The upper deck of a robot's base carries electronics and shields the battery below (x ±75, y −75 to 155) from spilt drink, which can drip at x beyond ±219, y −42 to 52. Datum: underside, between the wheels; y rearward.

- Posts: M8 (±187,±112), (±138,76).
- Cheeks: M6 at x ±115.7, ±160.3, y −73, −47; dowels 6 mm (±115.7,−60).
- Upright feet, clamped above the posts: pins 6 mm (±187,±90).
- Covers: M3 (±212,±142), (±159,±120).
- Slot liner below: 3.5 mm screws (±55,−162), (±150,−162).
- Camera: M3 (±22,−141). Floor sensors, 36 wide: M3 (±100±11,−201), looking down ahead of y −212.
- Rear panel: M3 (±112,230), 26 up.
- Boards, 12 mm up: 180×110 at (0,96); 96×90 at (−76,−62); driver 150×97 at (50,−78). M3: both boards' corners, 5 mm in from each edge, and (−39,73); driver (50±70,−78±42).
- Motor leads' clips, 12 mm up: M3 (±96,30).
- Cables: (58,191), (0,191), (−61,191), (−100,−132), (±106,66).

Boards weigh 1 kg. Room 469×489. 4,000 yearly.

The uprights' feet are clamped straight through this deck onto the posts, so their load hardly bends it. It needs enough thickness for M3 threads and pressed-in standoffs: 3 mm S235, laser-cut, drilled, tapped and powder-coated.

Over the battery the plate stays closed. The 30 mm cable holes and the two rear windows all lie outside the pack's outline. At each side the edge is cut back to x = 216 from y = −60 to 70, wider than the drip zone, so drink falls past the plate instead of landing on it.

Standoffs in 4.2 mm holes hold the boards 9 mm above the plate's top, clear of any puddle. Two notches, 42 mm wide, open the front edge for the floor sensors' view.

The 6.1 mm dowel holes place the deck on the cheeks and the feet on the deck. Powder adds 0.06 to 0.1 mm to each wall and would leave them 5.9 to 5.98 mm wide, too tight for a 6 mm pin. So they are masked before coating, and so are the threads, the standoffs' holes and the faces that the M6 and M8 screws clamp, where the coat would creep and slacken them. Two tabs bent up at the rear carry the panel's M3 threads, which saves separate brackets.

The part in CadQuery (millimetres):

```python
"""Upper plate."""

import math
import cadquery as cq

SIDES = (1, -1)  # the robot's left is +x; its front is -y
CLEARANCE = {3: 3.4, 4: 4.5, 5: 5.5, 6: 6.6, 8: 9}  # ISO 273 medium
WALL = 3
HALF_WIDTH, HALF_LENGTH, BOW_R, CORNER_R = 235, 245, 900, 100  # the base's outside, 64 above this plate's underside
SLOT_END_Y = -176
SHELL_SCREWS = [(s * 212, t * 142) for s in SIDES for t in SIDES]
DECK_SCREWS = [(s * 159, t * 120) for s in SIDES for t in SIDES]
LINER_SCREWS = [(x, SLOT_END_Y + 14) for x in (-150, -55, 55, 150)]
TAB_X, TAB_Y, TAB_Z, TAB_W = 112, 230, 212, 22
UPRIGHT_Y = 5
PLATE_Z = 186
PLATE_T = 3
POST_X, POST_Y, ROCKER_X, TOE_POST_Y = 187, 112, 138, 76
POSTS = [(s * x, y) for s in SIDES for x, y in ((POST_X, POST_Y), (POST_X, -POST_Y), (ROCKER_X, TOE_POST_Y))]
MOTOR_LEAD_X = 106
MOTOR_LEAD_Y = 70
P_CLIP_REACH = 10
GROMMETS = {"battery": (58, 191), "key": (0, 191), "gauge": (-61, 191), "lidar": (-100, -132), "left": (MOTOR_LEAD_X, MOTOR_LEAD_Y - 4), "right": (-MOTOR_LEAD_X, MOTOR_LEAD_Y - 4)}
GROMMET_HOLE = 30
MOTOR_CLIPS = [(s * (MOTOR_LEAD_X - P_CLIP_REACH), 30) for s in SIDES]
PLATE_WINDOWS = [*((s * 130, 172, 66, 56) for s in SIDES), *((s * HALF_WIDTH, UPRIGHT_Y, 38, 130) for s in SIDES)]
ROCKER = (30, 40)
PIVOT_Y = -60
BUSH_FLANGE = (20, 1)
SIDE_PLAY = 0.3
CHEEK, CHEEK_SCREW_Y, DOWEL, DOWEL_PLAY = (12, 40), 13, (6, 12), 0.1
CHEEK_OFFSET = ROCKER[0] / 2 + SIDE_PLAY + BUSH_FLANGE[1] + CHEEK[0] / 2
INNER_CHEEKS, OUTER_CHEEKS = ([(s * (ROCKER_X + way * CHEEK_OFFSET), PIVOT_Y) for s in SIDES] for way in (-1, 1))
CHEEKS = [spot for pair in zip(INNER_CHEEKS, OUTER_CHEEKS) for spot in pair]
DRIVER_AT = (50, -78)
DRIVER_HOLES = [(s * 70, t * 42) for s in SIDES for t in SIDES]
DRIVER_SCREWS = [(DRIVER_AT[0] + x, DRIVER_AT[1] + y) for x, y in DRIVER_HOLES]
CAMERA_FEET = [(s * 22, -141) for s in SIDES]
FLOOR_SENSOR = (36, 26, 8)
FLOOR_EYE = (100, -223, 181)
FLOOR_NOTCH_Y = -212
FLOOR_FEET = [(s * 11, -201) for s in SIDES]
FLOOR_FOOT_SCREWS = [(s * FLOOR_EYE[0] + x, y) for s in SIDES for x, y in FLOOR_FEET]
BOARD_MARGIN = 5
CLINCH = {3: (4.2, 6.3, 1.5), 4: (5.4, 7.9, 2)}  # self-clinching nuts and standoffs: hole, body, height of the nut
POWER_BOARD, POWER_AT = (180, 110), (0, 96)
MOTION_BOARD, MOTION_AT = (96, 90), (-76, -62)
FOOT_PINS = [(s * POST_X, t * 90) for s in SIDES for t in SIDES]


def bent(plane, edge, y, top, thickness):
    """Section of bent sheet: along the plate from edge to y, then up to top, inside radius one thickness."""
    return (
        plane.moveTo(edge, 0)
        .lineTo(y - 2 * thickness, 0)
        .tangentArcPoint((y, 2 * thickness), relative=False)
        .lineTo(y, top)
        .lineTo(y - thickness, top)
        .lineTo(y - thickness, 2 * thickness)
        .tangentArcPoint((y - 2 * thickness, thickness), relative=False)
        .lineTo(edge, thickness)
        .close()
    )


def pad(x, y, width, height, radius):
    return cq.Workplane("XY").center(x, y).rect(width, height).extrude(PLATE_T).edges("|Z").fillet(radius)


def plan(inset=0.0):
    """The base seen from above: straight sides, bowed ends, round corners."""
    corner_x, bow_y = HALF_WIDTH - CORNER_R, HALF_LENGTH - BOW_R
    centre = cq.Vector(corner_x, bow_y + math.sqrt((BOW_R - CORNER_R) ** 2 - corner_x**2))
    toward = (centre - cq.Vector(0, bow_y)).normalized()
    side, crown, joint = (centre + way.normalized() * (CORNER_R - inset) for way in (cq.Vector(1, 0), cq.Vector(1, 0) + toward, toward))
    wire = cq.Workplane("XY").moveTo(side.x, -side.y)
    for s in SIDES:
        wire = (
            wire.lineTo(s * side.x, s * side.y)
            .threePointArc((s * crown.x, s * crown.y), (s * joint.x, s * joint.y))
            .threePointArc((0, s * (HALF_LENGTH - inset)), (-s * joint.x, s * joint.y))
            .threePointArc((-s * crown.x, s * crown.y), (-s * side.x, s * side.y))
        )
    return wire.close()


def board_screws(size, centre=(0, 0)):
    return [(centre[0] + s * (size[0] / 2 - BOARD_MARGIN), centre[1] + t * (size[1] / 2 - BOARD_MARGIN)) for s in SIDES for t in SIDES]


POWER_SCREWS = [*board_screws(POWER_BOARD), (-39, -23)]  # the fifth takes the push of the plugs in the board's middle
BOARD_SCREWS = [(POWER_AT[0] + x, POWER_AT[1] + y) for x, y in POWER_SCREWS] + board_screws(MOTION_BOARD, MOTION_AT)
STANDOFFS = BOARD_SCREWS + MOTOR_CLIPS + DRIVER_SCREWS


def cheek_screws(cheeks):
    return [(x, y + t * CHEEK_SCREW_Y) for x, y in cheeks for t in SIDES]


def rear_tabs(body, x, y, z, thickness, thread):
    """Cuts a plate's rear edge back, and bends up two tabs with a tapped hole at height z."""
    edge = y - 3 * thickness
    rear = cq.Workplane("XY").box(4 * HALF_WIDTH, 100, thickness, centered=(True, False, False))
    body = body.cut(rear.translate((0, edge, 0)))
    for side in SIDES:
        plane = cq.Workplane("YZ", origin=(side * x, 0, 0))
        body = body.union(bent(plane, edge, y, z + TAB_W / 2, thickness).extrude(TAB_W / 2, both=True))
    body = body.edges("|Y").edges(">Z").fillet(4)
    tapped = (
        cq.Workplane("XZ", origin=(0, y, 0))
        .pushPoints([(s * x, z) for s in SIDES])
        .circle(thread / 2)
        .extrude(thickness)
    )
    return body.cut(tapped)


plate = plan(WALL).extrude(PLATE_T)
plate = rear_tabs(plate, TAB_X, TAB_Y, TAB_Z - PLATE_Z, PLATE_T, 3)
for x, y, w, h in PLATE_WINDOWS:
    plate = plate.cut(pad(x, y, w, h, 12))
for s in SIDES:
    plate = plate.cut(pad(s * FLOOR_EYE[0], FLOOR_NOTCH_Y - 30, FLOOR_SENSOR[0] + 6, 60, 3))

for spots, diameter in (
    (list(GROMMETS.values()), GROMMET_HOLE),
    (POSTS, CLEARANCE[8]),
    (cheek_screws(CHEEKS), CLEARANCE[6]),
    (INNER_CHEEKS + FOOT_PINS, DOWEL[0] + DOWEL_PLAY),
    (SHELL_SCREWS + DECK_SCREWS + CAMERA_FEET + FLOOR_FOOT_SCREWS, 3),
    (LINER_SCREWS, 3.9),
    (STANDOFFS, CLINCH[3][0]),
):
    plate = plate.cut(cq.Workplane("XY").pushPoints(spots).circle(diameter / 2).extrude(PLATE_T))

result = plate
```
